One sheet of the stator core in a small three-phase servo motor. The core is 75 mm long and carries nine coils, one on each tooth.

What it has to fit:

- Rotor: 25.1 mm across, six magnet poles, up to 6,000 rpm, with an air gap of 0.4 to 0.5 mm.
- Housing: 50 mm bore, with the core bonded in. A 2 mm pin reaches in to 24 mm from the axis and sets the core's angle.
- Coils: 26 turns of 0.6 mm wire each, over 0.25 mm liners, laid by a needle 1.8 mm wide that enters from the bore.
- The core is handled and wound before it is bonded, so it must hold together by itself.

About 150,000 sheets a year are needed, for 1,000 motors.

At 6,000 rpm three pole pairs give 300 Hz, so the core has to be thin insulated sheet. I take 0.5 mm M400-50A, 150 to a core, punched in a progressive die, which this number of sheets justifies.

The bore is 26 mm, for a 0.45 mm gap, and the outside 49.95 mm, for the glue. The teeth have parallel sides 4.6 mm apart. Each tooth's flux splits both ways behind it, but with three teeth to two poles not always evenly: taken as sinusoidal, the flux in the yoke peaks at 0.58 of a tooth's. So the yoke needs 2.7 mm, and has about 3. The slot mouths are 2.2 mm wide, which lets the needle through.

Three half-sheared buttons, 2 mm across and 0.25 mm deep, lock each sheet to the one before as the die blanks it. They sit behind teeth, where the yoke is broadest. If every sheet had them, each core would also lock to the one before it in the die. So the first sheet of each core, one in 150, has three 2 mm holes right through in place of the buttons, pierced by punches that the die brings in for that sheet only. The second sheet's buttons press into these holes. The program draws the other 149 sheets, and the first one with FIRST_SHEET set to True. A 2.1 mm notch, also behind a tooth, fits over the housing's pin and clocks the core in the winding machine.

CAD program (CadQuery, mm):

```python
"""Lamination. A tooth and the index notch lie on +x."""

import math
import cadquery as cq

PRESS = 0.02  # interference of a small press fit
BOND = 0.05  # play of a bonded seat
MOTOR_BORE = 50
LAMINATION_T = 0.5
STATOR_BORE = 26
SLOTS, TOOTH_W, SLOT_MOUTH, SLOT_INNER_R, SLOT_OUTER_R, SLOT_CORNER = 9, 4.6, 2.2, 14.2, 22, 0.6
INTERLOCK_D, INTERLOCK_H, INTERLOCK_R = 2, 0.25, 22.3  # half-shears, by which the die presses the sheets into a stack
FIRST_SHEET = False  # True draws the first sheet of each core, pierced so that it doesn't lock to the core before
INDEX_W = 2.1
INDEX_R = 24.2


def on_circle(radius, angles):
    return [(radius * math.cos(math.radians(a)), radius * math.sin(math.radians(a))) for a in angles]


def around(radius, count, start=0):
    """Evenly spaced places on a circle."""
    return on_circle(radius, [start + 360 * k / count for k in range(count)])


INTERLOCKS = around(INTERLOCK_R, 3, 360 / SLOTS)


def slot_corners():
    """The stator slot on +x, between parallel-sided teeth, as corners (x, y); its mouth runs into the bore."""
    half_pitch = math.pi / SLOTS
    wall = [(r, half_pitch - math.asin(TOOTH_W / 2 / r)) for r in (SLOT_INNER_R, SLOT_OUTER_R)]
    (x0, y0), (x1, y1) = [(r * math.cos(a), r * math.sin(a)) for r, a in wall]
    side = [(STATOR_BORE / 2 - 1, SLOT_MOUTH / 2), (x0, SLOT_MOUTH / 2), (x0, y0), (x1, y1)]
    return [(x, -y) for x, y in side] + side[::-1]


def stator_slot():
    return (
        cq.Workplane("XY")
        .polyline(slot_corners())
        .close()
        .extrude(LAMINATION_T)
        .edges("|Z")
        .filter(lambda e: abs(e.Center().y) > SLOT_MOUTH)
        .fillet(SLOT_CORNER)
    )


slot = stator_slot()
lamination = (
    cq.Workplane("XY")
    .circle((MOTOR_BORE - BOND) / 2)
    .circle(STATOR_BORE / 2)
    .extrude(LAMINATION_T)
)
for k in range(SLOTS):
    lamination = lamination.cut(slot.rotate((0, 0, 0), (0, 0, 1), (180 + 360 * k) / SLOTS))

index_notch = (
    cq.Workplane("XY")
    .center(INDEX_R + INDEX_W / 2, 0)
    .slot2D(2 * INDEX_W, INDEX_W)
    .extrude(LAMINATION_T)
)
lamination = lamination.cut(index_notch)

interlock_holes = (
    cq.Workplane("XY")
    .pushPoints(INTERLOCKS)
    .circle(INTERLOCK_D / 2)
    .extrude(LAMINATION_T if FIRST_SHEET else INTERLOCK_H)
)
if not FIRST_SHEET:
    interlock_pins = (
        cq.Workplane("XY", origin=(0, 0, LAMINATION_T))
        .pushPoints(INTERLOCKS)
        .circle((INTERLOCK_D + PRESS) / 2)
        .extrude(INTERLOCK_H)
    )
    lamination = lamination.union(interlock_pins)
lamination = lamination.cut(interlock_holes)

result = lamination
```
